This top shell of a boat toilet covers the bowl's rim and carries seat and lid. Datum: deck, centre plane; x right, y aft, z up, mm.
- Lower shell, z 146: outline y −240 to 241, corners x ±160 front, ±199 rear, radius 45, sides bulged 5 %. Its lip, 3 high, stands 2 inside.
- Its screw tube ends at (0, −211, 196); 4.8 screw from below.
- Its barb, 24 wide, on a wall that can flex inward: underside z 166, y 233.9 to 237.5. A fingertip must release it.
- Bowl rim: oval y −194 to 150, x ±148, top z 230.5, under 6 mm foam. Rinse water must leave its channel as a film over a ledge at z 200.
- Seat: rests at z 238 round an oval opening, y −168 to 108, x ±122; 1,500 N, at worst on its front. It is hollow below, with its outer wall's inner face at x ±176.5.
- Hinge: 12 mm pins, y 186, z 288, x 70.5 to 93.6; lid cheeks from x 89.5.

Yearly need: 10,000.

One ABS moulding can close the shell, squeeze the seal and meter the rinse water. With a 3.5 mm deck its underside is at z 234.5, so the 6 mm foam has 4 mm left. A skirt round the opening hangs to z 201.5 and leaves a 1.5 mm slot above the ledge. A second ring rib, 2.3 mm outside the bowl's rim, keeps the bowl within that distance of centre.

Ribs outside the rim stiffen the deck under the seat's sides and rear, and two low lugs stop the seat from sliding sideways. The load is worst at the front, where only the two rings would otherwise stiffen the deck, and a sag of 1.5 mm shuts the rinse slot. So four more ribs, 2.2 mm thick and down to z 206, run fore and aft at x ±40 and ±80 from the second ring to the front wall. The bowl's rim keeps them out of the 25 mm of deck between that ring and the skirt, where the seat's inner wall presses, so a first shell with these ribs must still show that the slot stays open under 1,500 N on the seat's front. A raised block at the rear carries the hinge; each pin passes through its wall and a second plate inside, so it can't tilt.

The barb catches about 3 mm on a ledge below a 26 mm wide window, in which a fingertip presses it free. Its wall could flex inward and let go, so two ribs at x ±22 reach 6 mm below the joint, behind the lip. The front screw cuts its thread in a long boss.

The model, in CadQuery:

```python
"""Upper housing."""

import math
import cadquery as cq

WALL = 3.5
DRAFT = 1
SIDE_DRAFT = 0.6
CORNER, BOW = 45, 0.05
JOINT_Z, DECK_Z, SEAM = 146, 238, 1.5
UPPER_ROWS = [(JOINT_Z, -240, 241, 160, 199), (DECK_Z, -222, 233, 152, 196), (315, -194, 217, 133, 177)]
CROWN_R, CROWN_Y, CROWN_Z, EDGE_R = 3000, 250, 308, 10
LIP, LIP_H, LIP_LEAD, PLAY = 2, 3, 0.9, 0.5  # step joint, tapered so that it finds its place
FRONT_SCREW_Y = -211
FRONT_BOSS_Z = 196
RIBS, RIB_PITCH, RIB_Z, REAR_RIBS, FRONT_RIBS = 7, 40, 205, (-140, -100, 100, 140), (-80, -40, 40, 80)
LOCK_Y, LOCK_Z, LOCK_W, LOCK_H = 232.5, 166, 24, 19  # rear snap lock
CATCH_Y, KEEPER_X, KEEPER_Y, KEEPER_DROP = LOCK_Y + 1.8, 22, 237, 6  # that lock's ledge, and a rib on each side with a lead-in below the joint
HINGE_Y = 186
HINGE_Z = 288
PIN_D = 12
BLOCK_X = 88
NOTCH_Y = 157.5
EAR_X = 93
EAR_T = 5
PIN_X = 70.5
OPENING, RIM = (-168, 108, 122), (-194, 150, 148)
SEAT_EDGE = (-212, 154, 180)
LEDGE_Z = 200
FLUSH_SLOT = 1.5
SKIRT_Z = LEDGE_Z + FLUSH_SLOT


def peg(d0, d1, start, end, y=0):
    """A round upright bar, d0 across at its start and d1 at its end."""
    return (
        cq.Workplane("XZ", origin=(0, y, 0))
        .polyline([(0, start), (d0 / 2, start), (d1 / 2, end), (0, end)])
        .close()
        .revolve(360, (0, 0, 0), (0, 1, 0))
    )


def outline(row, inset=0.0, lift=0.0):
    """A housing's level section: four bowed sides with round corners."""
    z, front, rear, narrow, wide = row
    near, far = front + 2 * BOW * narrow + inset, rear - 2 * BOW * wide - inset
    corners = [(inset - narrow, near), (narrow - inset, near), (wide - inset, far), (inset - wide, far)]
    path = cq.Workplane("XY", origin=(0, 0, z + lift)).moveTo(*corners[0])
    for corner, side in zip(corners[1:] + corners[:1], (2 * narrow, rear - front, 2 * wide, rear - front)):
        path = path.sagittaArc(corner, -BOW * side)
    section = cq.Face.makeFromWires(path.wire().val())
    return section.fillet2D(CORNER - inset, section.Vertices()).outerWire()


def drum(size, z0, grow0, z1, grow1):
    """An oval body from z0 to z1, which stands so far outside the oval at each end."""
    front, rear, half = size
    length = (rear - front) / 2
    return (
        cq.Workplane("XY", origin=(0, (front + rear) / 2, z0))
        .ellipse(length + grow0, half + grow0, rotation_angle=90)
        .workplane(offset=z1 - z0)
        .ellipse(length + grow1, half + grow1, rotation_angle=90)
        .loft()
    )


def upper_form(inset=0.0):
    """The form that upper housing and lid share, under a spherical crown."""
    crown = cq.Workplane("YZ", origin=(0, CROWN_Y, CROWN_Z - CROWN_R)).sphere(CROWN_R - inset)
    body = cq.Solid.makeLoft([outline(row, inset) for row in UPPER_ROWS], True)
    form = cq.Workplane(obj=body).intersect(crown)
    return form.faces("%SPHERE").edges().fillet(EDGE_R - inset)


def below_seam(rise=0.0, reach=300):
    """All under the lid's seam, which curves up about the hinge at the rear."""
    r, z = HINGE_Z - DECK_Z - rise, DECK_Z + rise
    mid = r * math.sqrt(0.5)
    return (
        cq.Workplane("YZ")
        .moveTo(HINGE_Y + r, HINGE_Z)
        .lineTo(reach, HINGE_Z)
        .lineTo(reach, 0)
        .lineTo(-reach, 0)
        .lineTo(-reach, z)
        .lineTo(HINGE_Y, z)
        .threePointArc((HINGE_Y + mid, HINGE_Z - mid), (HINGE_Y + r, HINGE_Z))
        .close()
        .extrude(reach, both=True)
    )


def hinge_block(grow=0.0):
    width, length, height = 2 * (BLOCK_X + grow), 150, CROWN_Z - DECK_Z + 10
    flare = 2 * height * math.tan(math.radians(SIDE_DRAFT))
    return (
        cq.Workplane("XY", origin=(0, NOTCH_Y + SEAM - grow + length / 2, CROWN_Z))
        .rect(width, length)
        .workplane(offset=-height)
        .rect(width + flare, length + flare)
        .loft()
    )


def housing_form(inset=0.0):
    """The upper housing, solid: deck, rear lip and hinge block, whose nose is rounded for the lid's swing."""
    form = upper_form(inset).intersect(hinge_block(-inset).union(below_seam(-inset)))
    return form.faces("%SPHERE").edges("<Y").fillet(6 - inset)


def hinge_hole(pin=PIN_D):
    reach = EAR_X + 2 * EAR_T
    return cq.Workplane("YZ", origin=(0, HINGE_Y, HINGE_Z)).circle((pin + 0.3) / 2).extrude(reach, both=True)


def step_joint(inset, height):
    """What the housings' step joint encloses."""
    sections = [outline(UPPER_ROWS[0], inset), outline(UPPER_ROWS[0], inset + LIP_LEAD, height)]
    return cq.Workplane(obj=cq.Solid.makeLoft(sections))


def lock_slot():
    """The window in which a fingertip presses the rear lock."""
    width, height, depth = LOCK_W + 2, LOCK_H + 1, 60
    flare = 2 * depth * math.tan(math.radians(DRAFT))
    return (
        cq.Workplane("XZ", origin=(0, LOCK_Y, LOCK_Z - 0.3 + height / 2))
        .rect(width, height)
        .workplane(offset=-depth)
        .rect(width + flare, height + flare)
        .loft()
    )


# under the seat
ribs = (
    cq.Workplane("XY", origin=(0, (RIM[0] + RIM[1]) / 2, DECK_Z - 1))
    .rarray(1, RIB_PITCH, 1, RIBS)
    .rect(500, 2.2)
    .extrude(RIB_Z + 2 - DECK_Z, taper=SIDE_DRAFT)
)
# fore and aft under the seat's front, where the load is worst
front_ribs = (
    cq.Workplane("XY", origin=(0, RIM[0], DECK_Z - 1))
    .pushPoints([(x, 0) for x in FRONT_RIBS])
    .rect(2.2, 100)
    .extrude(RIB_Z + 2 - DECK_Z, taper=SIDE_DRAFT)
)
rear_ribs = (
    cq.Workplane("XY", origin=(0, 0, HINGE_Z))
    .pushPoints([(x, RIM[1] + 5) for x in REAR_RIBS])
    .rect(3.3, 200)
    .extrude(RIB_Z + 2 - HINGE_Z, taper=SIDE_DRAFT)
)
# second bearing of each hinge pin
bearings = (
    cq.Workplane("XY", origin=(0, 0, CROWN_Z))
    .pushPoints([(PIN_X + 1.5, HINGE_Y), (-PIN_X - 1.5, HINGE_Y)])
    .rect(2.6, 80)
    .extrude(HINGE_Z - 14 - CROWN_Z, taper=SIDE_DRAFT)
)
# the ledge that the lock's barb catches, with its ramp
catch = cq.Workplane("XY", origin=(0, CATCH_Y + 5, LOCK_Z)).rect(LOCK_W, 10).extrude(-15, taper=12)
ribs = (
    ribs.union(front_ribs)
    .union(rear_ribs)
    .union(bearings)
    .union(catch)
    .intersect(housing_form(WALL / 2))
    .cut(drum(RIM, RIB_Z, 3.3, DECK_Z, 3.3))
)

step = LIP_H + 0.3
# they reach behind the lower housing's lip, so that its wall can't give inward and unhook the lock
keeper_walls = (
    cq.Workplane("XY", origin=(0, 0, JOINT_Z - KEEPER_DROP))
    .pushPoints([(-KEEPER_X, 0), (KEEPER_X, 0)])
    .rect(1.6, 600)
    .extrude(DECK_Z - JOINT_Z, taper=-SIDE_DRAFT)
)
keepers = (
    cq.Workplane("YZ", origin=(0, KEEPER_Y, JOINT_Z))
    .polyline([(-5.5, -KEEPER_DROP), (-3, -KEEPER_DROP), (-0.2, 0), (-0.1, step), (1, step), (-6.5, DECK_Z - JOINT_Z)])
    .close()
    .extrude(2 * KEEPER_X, both=True)
    .intersect(keeper_walls)
)

part = (
    housing_form()
    .cut(housing_form(WALL))
    .union(ribs)
    .cut(step_joint(LIP - PLAY, step))
    .union(keepers)
)
# rib that centres the bowl, the skirt that closes the rim channel but for its slot, and the opening
part = (
    part.union(drum(RIM, RIB_Z, 4.5, DECK_Z - 1, 4.9).cut(drum(RIM, RIB_Z, 2.5, DECK_Z - 1, 2.1)))
    .union(drum(OPENING, SKIRT_Z, 2.2, DECK_Z - 1, WALL))
    .cut(drum(OPENING, SKIRT_Z, -0.5, DECK_Z + 1, 0.5))
)
# two lugs in the seat's arch keep it from sliding sideways
lug_x = SEAT_EDGE[2] - 6.8
lugs = (
    cq.Workplane("XY", origin=(0, (OPENING[0] + OPENING[1]) / 2, DECK_Z))
    .pushPoints([(-lug_x, 0), (lug_x, 0)])
    .slot2D(32, WALL, 90)
    .extrude(5, taper=DRAFT)
)
part = (
    part.union(lugs)
    .union(peg(9.6, 10.5, FRONT_BOSS_Z, DECK_Z - 1, FRONT_SCREW_Y))
    .cut(peg(3.9, 3.2, FRONT_BOSS_Z, DECK_Z - WALL, FRONT_SCREW_Y))
    .cut(hinge_hole())
    .cut(lock_slot())
)

result = part
```
